Inside a sealed tube, a tray of circuit boards is screwed to one end cap. Its free end needs a support that centres it and softens jolts.

- The tube's bore is 139.7 mm, as drawn and not machined.
- The tray ends in a tongue 50 mm wide, 5 mm thick and 12 mm long. Its mid-plane lies 5.5 mm below the tube's axis.
- Tray and boards weigh about 1 kg; half of that rests here.
- The support slides along the bore whenever the tray is drawn out.
- Four leads from the other end cap pass it, at 44 mm radius and at 150, 230, 270 and 310 degrees. A vent port faces it at 30 degrees on the same radius. Each needs a passage of about 20 mm.
- Dry air inside, on a vehicle that drives over rough ground.
- Four are needed a year.

A soft part that grips the bore lightly does both jobs, so this is a disc of 12 mm EPDM, as thick as the tongue is long. At four a year it is water-jet cut from sheet and needs no mould; a laser would char and taper the edges of rubber this thick.

A full disc pressed into a drawn bore would drag all round. This one is 137 mm across and stands clear, and only eight rounded pads touch. They reach 70.5 mm from the axis in a bore of 69.85 mm radius, so each is squeezed by 0.65 mm. That takes up the bore's tolerance and still lets the tray slide.

The tongue sits in a 50 × 5 mm slot, 5.5 mm below centre, and is glued there. Without the glue the pads' drag would pull the disc off, and it would stay behind in the tube when the tray is drawn out. A 10 mm round relief at each end of the slot keeps the rubber from tearing at sharp corners. Five 22 mm holes leave the way free for the leads and the vent.

CAD program (build123d, mm):

```python
"""Tray rest. It centres the tray's far end in the tube, and has a way for each lead from the front cap."""

import math
from build123d import *

polar = lambda r, angle, at=(0, 0): (at[0] + r * math.cos(math.radians(angle)), at[1] + r * math.sin(math.radians(angle)))
POD_FRONT_USERS = {"kill plug": 150, "stop button": 230, "tether": 270, "front camera": 310, "vent": 30}
POD_FRONT_PORTS = {user: polar(44, angle) for user, angle in POD_FRONT_USERS.items()}
TRAY_T = 5
TRAY_DROP = 8
TRAY_TONGUE = 50
REST_T, REST_D, REST_PADS, REST_PAD_D, REST_REACH, REST_WAY, REST_RELIEF = 12, 137, 8, 24, 70.5, 22, 10  # a rubber rest on the tongue, its pads squeezed 0.65 in the bore

with BuildPart() as rest:
    with BuildSketch():
        Circle(REST_D / 2)
        with PolarLocations(REST_REACH - REST_PAD_D / 2, REST_PADS):
            Circle(REST_PAD_D / 2)
        with Locations(*POD_FRONT_PORTS.values()):
            Circle(REST_WAY / 2, mode=Mode.SUBTRACT)
        with Locations((0, TRAY_T / 2 - TRAY_DROP)):
            Rectangle(TRAY_TONGUE, TRAY_T, mode=Mode.SUBTRACT)
            with GridLocations(TRAY_TONGUE - REST_RELIEF / 2, 0, 2, 1):
                Circle(REST_RELIEF / 2, mode=Mode.SUBTRACT)
    extrude(amount=REST_T)

result = rest.part
```
